- Job: keep the feet of six battery packs in place on the floor of a small tracked robot.
- Packs: each 62 x 112 mm with 4 mm corner radii, in three columns and two rows with 0.5 mm between them. The block is 187 x 224.5 mm; its centre on the floor is the datum.
- The packs' feet stand on a soft layer, 4 mm above the floor. They are lowered in and pulled out from above by hand.
- The packs are 127 mm high. A separate guide round the block, 62 to 64 mm above the floor, keeps them from tipping.
- The floor is flat sheet metal and seals the hull against water jets, so nothing may pierce it.
- Free floor: 291 x 308 mm between the walls.
- Load: six packs of 1.4 kg on a 40-degree slope push sideways with 53 N.
- 300 a year.

The packs' feet only need a low fence round the whole block, since they steady each other inside it and the guide higher up keeps them from tipping over it. So the tray is one closed frame, laser cut from 10 mm 5052-H32 plate with no bends.

The opening is 188.5 x 226 mm, which leaves 0.75 mm round the block: enough to lower a pack by hand, little enough to stop it from knocking about. The inner corners have the packs' own 4 mm radius.

The frame stands 10 mm high, so 6 mm of it overlaps each pack above the soft layer. Screws would pierce the sealed floor, so the frame is glued down. Its rim is 10 mm wide and gives about 8,600 mm² of bond. The 53 N side load is then only 0.006 MPa.

CAD program (CadQuery, mm):

```python
"""Battery tray. Holds the packs' feet together; the block's centre is at x = -69, y = 0, and z = 0 is the floor"""

import cadquery as cq

PACK = (62, 112, 127)
PACK_GAP = 0.5
PACK_PLAY = 0.75
PACKS_X = -69
TRAY_T = 10
TRAY_W = 10


def round_packs(out, radius):
    """The block that lies so far outside the six packs."""
    return (
        cq.Workplane("XY", origin=(PACKS_X, 0, 0))
        .rect(3 * PACK[0] + 2 * PACK_GAP + 2 * out, 2 * PACK[1] + PACK_GAP + 2 * out)
        .extrude(TRAY_T)
        .edges("|Z")
        .fillet(radius)
    )


tray = round_packs(PACK_PLAY + TRAY_W, 12).cut(round_packs(PACK_PLAY, 4))

result = tray
```
